- Carries five air-driven actuators on the back of an adult right hand. 50 a year, no mould budget.
- Datum at the knuckles: x to wrist, y to little finger, z out of the hand.
- Root points (x, y, z) with heading/climb/roll in degrees: index (2.5, -34, -1.5) 8/8.5/-10; middle (-2, -14.5, 2) 0.5/0/-10; ring (2, 7, 1.5) -3/0/-10; little (1, 29, -2.5) -5.5/1/-10; thumb (18, -58.5, -46) 30/48/111.
- Each root: soft silicone, 15 mm wide, 11 long, from 3.5 below its point to 16.5 above. Behind it: a metal flange, 12 wide, 6 long, on a 0.3 steel strip, with two M2 threads 14 back, 6.6 apart, facing the skin. A 4 mm tube leaves rearward, 8.4 up.
- Each tube runs into a coupling. Its tube end (x, y, z) with heading/climb in degrees: index (63, -26, 1) 17/-7; middle (57, -7.5, 6) 20/-9; ring (67, 10, 4) 2.5/-11; little (56, 30, 0) -6/-10; thumb (58, -45, -10) 34/15.
- Mid-hand skin: z -4.5 by the knuckles, -10.5 at the wrist.
- Straps of 12 x 1 mm cross palm and wrist.
- 2.45 N at each tip, up to 103 mm ahead.
- Sweat; keep it light.

Five roots at five compound angles on a curved hand, 50 times a year, call for printing. I use resin, with the part standing on its wrist edge so that the finger pockets open upward.

The shell follows the hand at 2.5 mm and thickens to 4 mm toward the thumb, whose root hangs out in a socket with 3 mm walls. Each pocket is 0.1 mm a side tighter than the silicone root, so it grips, and its mouth is flared to let the root in. The pocket's end stops the metal flange over two 2.4 mm screw holes, and counterbores sink the heads below the skin face.

Behind the finger pockets the housing is hollow to save mass, with 2 mm of shell left under each bay. Toward its pocket each bay narrows at 45 degrees to a flat about 7 mm wide, a bridge short enough to print without support, and it drains through its pocket and a 5 mm tube hole. The strap slots are 13 x 2.5 mm, so a doubled tape passes. Edges on the skin are rounded by 0.8 mm.

CAD program (build123d, mm):

```python
"""Hand base."""

import math
from functools import cache
from build123d import *

CROWN = 9  # centre of the roof over the plate
BLOCK_R = 7.5
CHAMBER_R = 5.3
FLOOR = 2.5
ROOT_L = 11
EDGE_R = 1
GAP = 1.5
PAD_T = 2
PAD_Z = -GAP - PAD_T
PLATE_T = 0.3
FLANGE_T = 6
FLANGE_R = 6
BARB_L = 5.5
PORT_X, PORT_Z = ROOT_L + FLANGE_T, (FLOOR + CROWN + CHAMBER_R) / 2
SCREW_L = 8
SCREW_GRIP = 3.5
SCREW_Y = 3.3
SCREW_HOLE = 2.4
COUNTERBORE = 4.6
SCREW_SPOTS = [(ROOT_L + FLANGE_T / 2, side * SCREW_Y) for side in (-1, 1)]
TUBE_D = 4
INSERT = 12
FINGER_ROLL = -10  # the fingers close toward the ball of the thumb, and the thumb's pad faces them
DIGITS = {
    "index": ((11, 10), (2.5, -34, -1.5), 8, 8.5, FINGER_ROLL),
    "middle": ((11, 10), (-2, -14.5, 2), 0.5, 0, FINGER_ROLL),
    "ring": ((11, 10), (2, 7, 1.5), -3, 0, FINGER_ROLL),
    "little": ((9, 8), (1, 29, -2.5), -5.5, 1, FINGER_ROLL),
    "thumb": ((12,), (18, -58.5, -46), 30, 48, 111),
}
FINGERS = ["index", "middle", "ring", "little"]
UNIONS = {
    "index": ((63, -26, 1), 17, -7, 55),
    "middle": ((57, -7.5, 6), 20, -9, -10),
    "ring": ((67, 10, 4), 2.5, -11, -10),
    "little": ((56, 30, 0), -6, -10, 10),
    "thumb": ((58, -45, -10), 34, 15, 80),
}
TUBE_VIAS = {"index": [(36, -31, 8)]}  # where it leaves the housing
SHELL_T, FLAP_T, FLAP_POINTS = 2.5, 4, (2, 4)  # toward the front it thickens on the side that carries the thumb's socket
FRONT_X, REAR_X, OUTSIDE = 3, 83, 100
SKEW, SKEW_Y, SKEW_END = 0.03, -20, 24  # the front falls back toward the little finger
WRIST_ROW = [(-49, -41), (-47, -29), (-43, -21), (-37, -15), (-31, -12), (-24, -10), (-14, -8.5), (0, -8), (14, -8.5), (24, -10), (32, -12.5), (38.5, -18), (42, -34)]
SHELL_ROWS = {
    FRONT_X: [(-63, -45), (-58, -25), (-50, -13.5), (-43, -8.5), (-37, -7), (-28, -5.5), (-15, -3), (2, -2), (19, -3.5), (30, -6), (37, -8.5), (42, -14), (45.5, -33)],
    24: [(-60, -45), (-55.5, -27.5), (-48, -17), (-41, -11), (-35, -7.5), (-27, -5.5), (-15, -3.5), (2, -2.5), (18, -4), (28, -6), (35, -9), (41, -16), (44.5, -34)],
    46: [(-51.5, -42), (-48.5, -28.5), (-45, -19.5), (-38, -13), (-32, -9.5), (-25, -7.5), (-14, -5.5), (1, -5), (15, -5.5), (26, -7), (34, -9.5), (40, -16), (43.5, -34)],
    68: WRIST_ROW,
    REAR_X: WRIST_ROW,
}
HOUSING_ROWS = {
    FRONT_X: [(-49.5, -12.5), (-45, -0.5), (-41.5, 12), (-32.5, 19), (-17, 22), (0, 22.5), (17, 21), (30.5, 17.5), (39.5, 10), (43.5, -6)],
    20: [(-48.5, -15), (-44.5, -3), (-42.5, 10.5), (-34.5, 18.5), (-16.5, 21.5), (1, 22), (18, 20.5), (31.5, 17), (40, 9.5), (43, -6)],
    40: [(-45.5, -18.5), (-39.5, -8), (-36.5, 4.5), (-29.5, 13), (-15, 16.5), (2, 17), (17, 15.5), (27, 12), (35, 5), (39, -10)],
}
HOUSING_H, HOUSING_END, STATIONS = 25, 48, 46
HOUSING_FALL = [(FRONT_X, 0.92), (4, 0.97), (7, 1), (14, 1), (24, 1), (32, 0.99), (36.5, 0.92), (38.7, 0.75), (39.5, 0.5), (40.2, 0.25), (42.5, 0.07), (HOUSING_END, 0), (58, 0), (70, 0), (REAR_X, 0)]
WRIST_CORNER = [(REAR_X - 0.2, -29.5), (REAR_X + 0.2, -18)]
THUMB_RIM = [(1, -14), (5, -27), (4.5, -36), (17, -36), (30, -31), (40, -28.5), *WRIST_CORNER]
OUTER_RIM = [(4, -14), (6, -30), *WRIST_CORNER]
RIM_R = 2.5
SKIN_EDGE = 0.8  # every edge that lies on the hand is rounded: the shell's rim, the strap slots and the counterbores
SOCKET_WALL, SOCKET_L, SOCKET_EDGE, SOCKET_CORNER, SOCKET_BLEND = 3, 23, 5, 6, 1.2
POCKET_GRIP, POCKET_CORNER, FLANGE_PLAY, TUBE_ROOM, TUBE_HOLE = 0.1, 1, 0.3, 6, 5
MOUTH_FLARE, MOUTH_L = 0.4, 2
EYE_D = 6.5  # the thumb's tube leaves its socket through a countersunk hole
BAYS = [(21.5, -31, 9), (17, -11, 9), (21, 9, 9), (20, 29, 9)]
BAY_NOSE, BAY_CORNER, BAY_WALL, BAY_END = 4.5, 2, 2, 35.5
TAPE_T = 1
STRAP_W = 12
STRAP_SLOT = (STRAP_W + 1, 2 * TAPE_T + 0.5)  # two layers of tape pass
WRIST_X = 73.5
WRIST_SLOTS = (2.4, 10.8)
PALM_SLOTS = ((13, 1.8), (26, 11.4))  # x and point of the section


def aimed(point, heading, climb, roll=0):
    return Pos(*point) * Rot(Z=heading) * Rot(Y=-climb) * Rot(X=roll)


def seat(digit):
    """An actuator's frame in the hand frame."""
    return aimed(*DIGITS[digit][1:])


def across(x):
    return Plane.YZ.offset(x)


def dee(radius, bottom, corner):
    """A round roof about the crown, on straight sides and a flat bottom."""
    with BuildSketch() as section:
        with BuildLine():
            FilletPolyline((radius, CROWN), (radius, bottom), (-radius, bottom), (-radius, CROWN), radius=corner)
            ThreePointArc((-radius, CROWN), (0, CROWN + radius), (radius, CROWN))
        make_face()
    return section.sketch


def bar(section, x0, x1):
    """A section drawn along x."""
    with BuildPart() as length:
        with BuildSketch(across(x0)):
            add(section)
        extrude(amount=x1 - x0)
    return length.part


def run(start, start_l, end, end_l, via=()):
    """A tube's middle line: straight out of one frame, and straight into another."""
    a, b = Plane(start), Plane(end)
    with BuildLine() as line:
        first = Line(a.origin, a.origin + a.x_dir * start_l)
        Spline(first @ 1, *via, b.origin, tangents=(a.x_dir, b.x_dir))
        Line(b.origin, b.origin + b.x_dir * end_l)
    return line.wire()


def tube(path, outside, bore=0):
    with BuildPart() as hose:
        with BuildSketch(Plane(path @ 0, z_dir=path % 0)):
            Circle(outside / 2)
            if bore:
                Circle(bore / 2, mode=Mode.SUBTRACT)
        sweep(path=path)
    return hose.part


def tube_path(digit):
    via = [Plane(seat(digit)).to_local_coords(Vector(point)) for point in TUBE_VIAS.get(digit, [])]
    return run(Pos(PORT_X, 0, PORT_Z), BARB_L, seat(digit).inverse() * aimed(*UNIONS[digit]), INSERT, via)


def row_at(rows, x):
    """The section at x, on smooth curves through the given ones."""
    shares = [math.prod((x - other) / (own - other) for other in rows if other != own) for own in rows]
    return [sum((Vector(x, *point) * share for point, share in zip(column, shares)), Vector()) for column in zip(*rows.values())]


def smooth(points):
    return Edge.make_spline(points, parameters=list(range(len(points))))


def shell_plane(x, point):
    """The plane that touches the plain shell at x, at a point of its section there."""
    def place(dx, step):
        return Vector(smooth(row_at(SHELL_ROWS, x + dx)).geom_adaptor().Value(point + step).Coord())

    lengthwise, crosswise = place(STRAP_W / 2, 0) - place(-STRAP_W / 2, 0), place(0, 0.1) - place(0, -0.1)
    return Plane(place(0, 0), x_dir=lengthwise, z_dir=lengthwise.cross(crosswise))


def wall(x, point):
    """The shell's thickness at x, at a point of its section."""
    full, none = FLAP_POINTS
    return SHELL_T + (FLAP_T - SHELL_T) * min(max((none - point) / (none - full), 0), 1) * (REAR_X - x) / (REAR_X - FRONT_X)


def skew(x, y):
    return SKEW * (y - SKEW_Y) * (max(SKEW_END - x, 0) / (SKEW_END - FRONT_X)) ** 2


def outside(x, share):
    """The points of the section at x, with that share of the housing's height standing on the shell."""
    shell = row_at(SHELL_ROWS, x)
    housing = [*shell[:2], *row_at(HOUSING_ROWS, min(x, HOUSING_END)), shell[-1]]
    return [low + (high - low) * share for low, high in zip(shell, housing)]


def inset(points, depths):
    """The points of a section, each moved so far toward the hand."""
    along = [(points[min(k + 1, len(points) - 1)] - points[max(k - 1, 0)]).normalized() for k in range(len(points))]
    return [point + way.cross(Vector(1, 0, 0)) * depth for point, way, depth in zip(points, along, depths)]


def between(x, upper, lower):
    upper, lower = ([point + Vector(skew(x, point.Y), 0, 0) for point in side] for side in (upper, lower))
    return Wire([smooth(upper), Edge.make_line(upper[-1], lower[-1]), smooth(lower[::-1]), Edge.make_line(lower[0], upper[0])])


def shell_section(x, share):
    shell = outside(x, 0)
    return between(x, outside(x, share), inset(shell, [wall(x, k) for k in range(len(shell))]))


def hollow_section(x, share):
    """The room between the housing's wall and the shell."""
    roof = outside(x, share)
    return between(x, inset(roof, [BAY_WALL] * len(roof))[3:-1], inset(outside(x, 0), [SHELL_T - BAY_WALL] * len(roof))[3:-1])


def stations():
    """Along the hand: x, and the share of the housing's height there."""
    fall = Edge.make_spline([Vector(x, share * HOUSING_H) for x, share in HOUSING_FALL])
    return [(at.X, at.Y / HOUSING_H) for at in (fall @ (k / (STATIONS - 1)) for k in range(STATIONS))]


@cache
def shell_form():
    return Solid.make_loft([shell_section(x, share) for x, share in stations()])


def pocket(digit):
    """Grips a root block and its pad behind a flared mouth. Its ledge bears the plate's head; its end stops the plug's flange over the screw holes."""
    def section(grown):
        return dee(BLOCK_R + grown, PAD_Z - grown, POCKET_CORNER)

    root_x, root_y, _ = DIGITS[digit][1]
    mouth = FRONT_X + skew(FRONT_X, root_y) - root_x if digit in FINGERS else 0
    with BuildPart() as room:
        for x, grown in ((mouth - 2 * MOUTH_L, 3 * MOUTH_FLARE), (mouth + MOUTH_L, 0)):
            with BuildSketch(across(x)):
                add(section(grown - POCKET_GRIP))
        loft()
        add(bar(section(-POCKET_GRIP), mouth + MOUTH_L, ROOT_L))
        add(bar(dee(FLANGE_R + FLANGE_PLAY, -PLATE_T, FLANGE_PLAY), ROOT_L, PORT_X))
        if digit in FINGERS:
            with BuildSketch(across(PORT_X)):
                with Locations((0, PORT_Z)):
                    Circle(TUBE_ROOM / 2)
            extrude(amount=2 * BARB_L)
        with BuildSketch():
            with Locations(*SCREW_SPOTS):
                Circle(SCREW_HOLE / 2)
        extrude(amount=-SCREW_L)
    return room.part


def counterbores():
    """They sink a root's two screw heads below the skin face."""
    with BuildPart() as bores:
        with BuildSketch(Plane.XY.offset(-SCREW_GRIP)):
            with Locations(*SCREW_SPOTS):
                Circle(COUNTERBORE / 2)
        extrude(amount=-2 * SCREW_L)
    return bores.part


def bays():
    """The housing's hollow, parted by webs. Toward its pocket each bay narrows at 45 degrees to a short flat."""
    with BuildPart() as rooms:
        with BuildSketch():
            for front, y, half in BAYS:
                side = [(front, BAY_NOSE), (front + half - BAY_NOSE, half), (BAY_END, half)]
                with BuildLine():
                    FilletPolyline([(x, y + out) for x, out in side] + [(x, y - out) for x, out in side[::-1]], radius=BAY_CORNER, close=True)
                make_face()
        extrude(amount=HOUSING_H, both=True)
        add(Solid.make_loft([hollow_section(x, share) for x, share in stations() if ROOT_L < x < BAY_END + BAY_WALL]), mode=Mode.INTERSECT)
    return rooms.part


def thumb_socket():
    with BuildPart() as socket:
        add(bar(dee(BLOCK_R + SOCKET_WALL, PAD_Z - SOCKET_WALL, SOCKET_CORNER), 0, SOCKET_L))
        fillet(socket.faces().sort_by(Axis.X)[-1].edges(), SOCKET_EDGE)
        fillet(socket.faces().sort_by(Axis.X)[0].edges(), EDGE_R)
    return socket.part


def strap_slot(x, point):
    with BuildPart() as slot:
        with BuildSketch(shell_plane(x, point)):
            RectangleRounded(*STRAP_SLOT, EDGE_R / 2)
        extrude(amount=wall(x, point) + 2 * TAPE_T, both=True)
    return slot.part


@cache
def make_hand_base():
    with BuildPart() as base:
        add(shell_form())
        for rim, side in ((THUMB_RIM, 1), (OUTER_RIM, -1)):
            with BuildSketch(Plane.XZ):
                with BuildLine():
                    FilletPolyline(rim, radius=RIM_R)
                    Polyline(rim[-1], (OUTSIDE, rim[-1][1]), (OUTSIDE, -OUTSIDE), (-OUTSIDE, -OUTSIDE), (-OUTSIDE, rim[0][1]), rim[0])
                make_face()
            extrude(amount=OUTSIDE, dir=(0, -side, 0), mode=Mode.SUBTRACT)
        fillet(base.faces().sort_by(SortBy.AREA)[-2].edges(), SKIN_EDGE)
        add(seat("thumb") * thumb_socket())
        fillet(base.edges(Select.NEW) & base.faces().sort_by(SortBy.AREA)[-1].edges(), SOCKET_BLEND)
        with Locations(seat("thumb") * Location(Plane((SOCKET_L, 0, PORT_Z), z_dir=(1, 0, 0)))):
            CounterSinkHole(TUBE_D / 2, EYE_D / 2, SOCKET_WALL, 90)
        add([strap_slot(x, point) for x, point in (*PALM_SLOTS, *((WRIST_X, point) for point in WRIST_SLOTS))], mode=Mode.SUBTRACT)
        fillet(base.edges(Select.NEW) & base.faces().sort_by(SortBy.AREA)[-2].edges(), SKIN_EDGE)
        add([seat(digit) * counterbores() for digit in DIGITS], mode=Mode.SUBTRACT)
        fillet(base.edges(Select.NEW), SKIN_EDGE)
        add(bays(), mode=Mode.SUBTRACT)
        for digit in DIGITS:
            add(seat(digit) * pocket(digit), mode=Mode.SUBTRACT)
            add(seat(digit) * tube(tube_path(digit), TUBE_HOLE), mode=Mode.SUBTRACT)
    return base.part


result = make_hand_base()
```
